In a toy car's gearbox this gear takes the drive from one neighbour and passes it on to another, at 2:1 and then 2.5:1. Everything is module 0.5, 20 degrees. Datum: its lower face, Z up.

- It runs free on a 2.5 mm steel pin, which turns at 150 rpm; the gear turns at 1,200.
- Driven by a nylon pinion of 14 teeth, shifted outward by 0.3 of the module and with tooth gaps 0.1 mm deeper, 10.5 mm away, Z -0.3 to 1.8. In one piece with it, a wheel 15.9 across passes under this gear, Z -1.8 to -0.3.
- Drives a nylon wheel of 30 teeth, shifted inward by 0.3 of the module and with teeth 0.1 mm longer, on that same second axis, Z 1.9 to 3.7.
- End play lets either of those large wheels move 0.2 mm toward this gear.
- Below, it rests on a boss 4.4 across, at Z -0.1. Above, the next gear begins at Z 4.1, and can move 0.2 mm up or down.
- With the motor stalled it passes 12 N mm.
- A little grease, no other care; 6,000 a year.

The ratios and the 10.5 mm centre distance settle the teeth: a wheel of 28 and a pinion of 12, in one moulding. Both neighbours are nylon, so this one is acetal, which wears better against them than nylon on nylon.

The wheel is 1.6 mm thick and, midway in the play, lies 0.3 mm clear of the large wheels that pass above and below it. They can move 0.2 mm toward it. It can move 0.1 mm down and, when the next gear has moved up, 0.3 mm up, so with the play taken up the faces can touch. No drive load presses them together, and they are greased. The whole gear is 4 mm long and has 0.2 mm of end play with the next gear midway in its own. With that gear fully up it is 0.4 mm, and with it fully down none: 3.9 + 0.1 - 4 = 0. If moulding scatter makes it pinch there, take 0.1 mm off the pinion's end; the wheel that it drives reaches only to Z 3.7.

Twelve teeth would be undercut at 20 degrees. Shifting the pinion outward by 0.3 of the module cures that, as (17 - 12) / 17 = 0.29 is needed. The wheel of 28 is shifted inward by as much, to suit the pinion that drives it, and so both pairs keep their 10.5 mm. At stall the pinion's teeth see 12 / 3 = 4 N over 1.8 mm of width, which is light for acetal.

The bore is 2.7 mm, with a lead-in. The gate sits in a well 0.5 mm deep, 3.4 mm from the axis. That is outside the boss. The large wheel below does pass under it, but the gate's stub lies sunk in the well, so it never rubs.

The model, in CadQuery:

```python
"""Second gear."""

import math
import cadquery as cq

OUTPUT_PIN_D = 2.5
RUN = 0.2  # running play of moulded bores
MODULE, PRESSURE_ANGLE, SHIFT, BACKLASH = 0.5, 20, 0.3, 0.08
WHEEL_REACH = 0.1  # the wheels' teeth are that much longer, and stay in mesh when the bores' play is taken up
STAGES = [(10, 30), (14, 28), (12, 30), (10, 32)]
GATE_X, GATE_WELL_D, GATE_WELL_DEPTH = 3.4, 2.4, 0.5  # the stub of a gear's gate lies sunk, outside the ring that the gear runs on
SECOND_WHEEL = 1.6
SECOND_L = 4


def gear_outline(teeth, shift):
    """Involute teeth with round roots, the first one on +X."""
    angle = math.radians(PRESSURE_ANGLE)
    pitch_r = MODULE * teeth / 2
    base_r = pitch_r * math.cos(angle)
    tip_r = pitch_r + MODULE * (1 + shift) + (WHEEL_REACH if shift < 0 else 0)
    root_r = pitch_r - MODULE * (1.25 - shift) - (WHEEL_REACH if shift > 0 else 0)
    thickness = MODULE * (math.pi / 2 + 2 * shift * math.tan(angle)) - BACKLASH / 2

    def half_angle(r):
        roll = math.acos(base_r / r)
        return thickness / (2 * pitch_r) + math.tan(angle) - angle - math.tan(roll) + roll

    def polar(r, a):
        return r * math.cos(a), r * math.sin(a)

    foot_r, step = root_r + MODULE / 4, 2 * math.pi / teeth
    middle_r = (base_r + tip_r) / 2
    base_a, middle_a, tip_a = half_angle(base_r), half_angle(middle_r), half_angle(tip_r)
    outline = cq.Workplane("XY").moveTo(*polar(foot_r, -base_a))
    for k in range(teeth):
        a = k * step
        outline = (
            outline
            .lineTo(*polar(base_r, a - base_a))
            .threePointArc(polar(middle_r, a - middle_a), polar(tip_r, a - tip_a))
            .threePointArc(polar(tip_r, a), polar(tip_r, a + tip_a))
            .threePointArc(polar(middle_r, a + middle_a), polar(base_r, a + base_a))
            .lineTo(*polar(foot_r, a + base_a))
            .threePointArc(polar(root_r, a + step / 2), polar(foot_r, a + step - base_a))
        )
    return outline.close()


def gate_well():
    """In a wheel's flat face, which lies on Z = 0."""
    well = cq.Solid.makeCone(GATE_WELL_D / 2, GATE_WELL_D / 2 - 0.2, GATE_WELL_DEPTH)
    return cq.Workplane(obj=well).translate((GATE_X, 0, 0))


stage = 1
wheel_t = SECOND_WHEEL
length = SECOND_L
pin_d = OUTPUT_PIN_D

gear = (
    gear_outline(STAGES[stage][1], -SHIFT).extrude(wheel_t)
    .union(gear_outline(STAGES[stage + 1][0], SHIFT).extrude(length))
    .cut(cq.Workplane("XY").circle((pin_d + RUN) / 2).extrude(length))
    .cut(cq.Workplane(obj=cq.Solid.makeCone(pin_d / 2 + 0.4, pin_d / 2, 0.4)))
    .cut(gate_well())
)

result = gear
```
